Expansion device of a 400 W propane chiller; 400 a year.

- Drops about 1.7 g/s of liquid from 15 to 3 bar; at a stop, pressures equalise through it. Up to 25 bar.
- Positions are x from the cabinet's middle, y behind its front, z above the bench, in mm.
- Starts in the drier's outlet at (72, 210, 28), facing rearward: a socket for 2.2 mm tube, 8 deep.
- Ends in the evaporator's inlet at (-20, 351, 330), facing down, through a reducer whose 2.3 mm bore ends 9 mm inside.
- Should warm the 8 mm suction line on the way. That line has a level loop at z = 235, through (-88, 275), (-88, 398), (-20, 398) and (-20, 300), and moves about 1 mm with the compressor.
- Spare length can be tied to the base, 17.5 mm above the bench, at x = 0, y = 184 and 230. A foam pad on the base, 100 × 30 × 15 mm with its middle at x = 0, y = 207, gives under the turns and holds them clear of the sheet.

A fixed restriction is enough here, and with no moving parts it also lets the pressures equalise at a stop. I use annealed copper tube of 2.2 mm with a 0.9 mm bore, about 1.6 m long. Bore and length are an estimate for 1.7 g/s, still to be tested.

The straight way is far shorter than 1.6 m, so the spare length is wound into four oblong turns, 80 × 46 mm between centre lines. Its long sides fall on the two tie points. Bends of 12 mm are over five diameters, so the tube does not kink.

From there it rises about 200 mm unsupported, which lets it follow the moving suction line. It then lies on top of the loop for about 175 mm, to be soldered there, and gives heat to the cold vapour.

The outlet end stands 5 mm beyond the reducer. Brazing filler would otherwise easily close a 0.9 mm hole. The inlet end stands just as far beyond the drier's socket, so it reaches 13 mm into the drier; 9 mm would leave only 1 mm beyond the socket. The drier widens there and has room for it.

CAD program (CadQuery, mm):

```python
"""Capillary. A close-wound hank on the base; it then lies along the suction line, which it warms."""

import math

import cadquery as cq

T, CHASSIS_T = 1, 1.5  # panels and chassis, each bent to an inside radius of its thickness
FOOT_H = 15
BASE_Z = FOOT_H + T
FLOOR_Z = BASE_Z + CHASSIS_T
LINE_D = 8
SOCKET = 9
LOOP_X, LOOP_Y, LOOP_Z, LOOP_R = -88, 398, 235, 16  # the suction line's loop takes up the compressor's movement
DRIER_X, DRIER_Y, DRIER_D, DRIER_L = 72, 130, 19, 80
DRIER_SOCKET = 8  # at its outlet; both ends of the capillary stand 5 beyond their joints, clear of brazing filler
CLIP_T = 1.2
DRIER_Z = FLOOR_Z + CLIP_T + DRIER_D / 2
CAP_D, CAP_WALL = 2.2, 0.65
HANK_X = 40
HANK_YS = (184, 230)
HANK_R = 12
HANK_TURNS = 4
HANK_PITCH = 2.3
RISER_X, RISER_Y = -62, 305  # the capillary rises here, and meets the suction line there
COIL_YS = (115, 351)
COIL_IN, COIL_OUT, TAIL_Z = (-20, COIL_YS[1]), (-20, 300), 330  # fed at the lowest turn and drawn from the highest, the coil keeps its liquid
LOOP = [(LOOP_X, LOOP_Y), (COIL_OUT[0], LOOP_Y)]
HANK_TOP, ON_LOOP = DRIER_Z + HANK_TURNS * HANK_PITCH, LOOP_Z + (LINE_D + CAP_D) / 2
HANK = [(s * HANK_X, HANK_YS[row], DRIER_Z + (turn + up) * HANK_PITCH) for turn in range(HANK_TURNS) for s, row, up in ((-1, 1, 0), (-1, 0, 1), (1, 0, 1), (1, 1, 1))]
EXCHANGER = [*[(*p, ON_LOOP) for p in ((RISER_X, HANK_YS[1]), (LOOP_X, RISER_Y), *LOOP, COIL_IN)], (*COIL_IN, TAIL_Z + SOCKET + 5)]
CAPILLARY = [(DRIER_X, DRIER_Y + DRIER_L - DRIER_SOCKET - 5, DRIER_Z), (DRIER_X, HANK_YS[1], DRIER_Z), *HANK, (RISER_X, HANK_YS[1], HANK_TOP), *EXCHANGER]
CAP_RADII = [HANK_R] * (len(HANK) + 2) + [LOOP_R] * (len(EXCHANGER) - 1)


def rounded_path(points, radii):
    """A wire through the points, with each inner corner rounded to its radius."""
    points = [cq.Vector(*p) for p in points]
    edges = []
    start = points[0]
    for before, corner, after, r in zip(points, points[1:], points[2:], radii):
        u = (before - corner).normalized()
        v = (after - corner).normalized()
        half = u.getAngle(v) / 2
        setback = r / math.tan(half)
        arc_start = corner + u * setback
        arc_mid = corner + (u + v).normalized() * (r / math.sin(half) - r)
        arc_end = corner + v * setback
        edges.append(cq.Edge.makeLine(start, arc_start))
        edges.append(cq.Edge.makeThreePointArc(arc_start, arc_mid, arc_end))
        start = arc_end
    edges.append(cq.Edge.makeLine(start, points[-1]))
    return cq.Wire.assembleEdges(edges)


path = rounded_path(CAPILLARY, CAP_RADII)

result = (
    cq.Workplane("ZX", origin=CAPILLARY[0])
    .circle(CAP_D / 2)
    .circle(CAP_D / 2 - CAP_WALL)
    .sweep(path, transition="transformed")
)
```
